A short pin joins each link of a knife-adjusting linkage to its crank. It belongs to the link, and the crank turns on it.

Measure inward from the link's outer face. The link is 6.35 mm thick with a 12.4 mm hole. After a gap of 1.65 mm comes the crank, also 6.35 mm, with a 12.6 mm hole, and then a loose washer 3 mm thick. Leave about 1 mm of end play. The machine's side plate is 38.6 mm from the datum, and nothing may touch it as the crank swings. Nothing may stand out of the link's outer face either.

The link pulls with up to 525 N if one side jams. The joint turns some 46°, a few times a day, dry and dirty, and has to come apart in the field with simple tools. Two per machine: 240 a year.

At 525 N a plain pin of 12 mm bright mild steel, S235, is ample. The pull acts 11.2 mm from the link's outer face, where the weld holds the pin, so bending is 525 x 11.2 / 170 = 35 MPa. The diameter follows from the two holes: a close fit in the link, where it is welded, and 0.6 mm of freedom in the crank.

It is chamfered, parted from bar and cross drilled, and painted after welding.

The pin is 26 mm long. One end is flush with the link's outer face. A 3.2 mm hole, 20 mm from that end, takes a split pin behind the washer and leaves 1 mm of end play. More than 4 mm of metal remain beyond the hole, and the end stays 12.6 mm from the side plate.

Both ends have 1 mm chamfers: one leads the pin into the crank, the other gives the weld a groove.

The model, in FreeCAD:

```python
"""Crank pin."""

import FreeCAD as App
import Part
from FreeCAD import Vector

BAR = 6.35
WALL = 634  # middle to a side's inner face
ROD_D = 12
ROD_CHAMFER = 1
SPLIT_HOLE = 3.2
SPACER_L = 13
LINK_SET = 24
LINK_PLAY = 1
CRANK_HUB_L = 28
LINK_AT = WALL + SPACER_L
CRANK_HUB_AT = WALL + 1
CRANK_AT = CRANK_HUB_AT + CRANK_HUB_L
CRANK_PIN_L, CRANK_PIN_END = 26, LINK_AT + LINK_SET + BAR
BIG_WASHER_T = 3
CRANK_SPLIT = CRANK_AT - BIG_WASHER_T - LINK_PLAY - SPLIT_HOLE / 2
d = ROD_D
ends = (-CRANK_PIN_L, 0)
holes = [CRANK_SPLIT - CRANK_PIN_END]
hole_d = SPLIT_HOLE

bar = Part.makeCylinder(d / 2, ends[1] - ends[0], Vector(0, 0, ends[0]))
rims = [e for e in bar.Edges if isinstance(e.Curve, Part.Circle)]
bar = bar.makeChamfer(ROD_CHAMFER, rims)

split_holes = [
    Part.makeCylinder(hole_d / 2, d, Vector(0, 0, z), Vector(way, 0, 0))
    for z in holes
    for way in (1, -1)
]

result = bar.cut(split_holes)
Part.show(result)
```
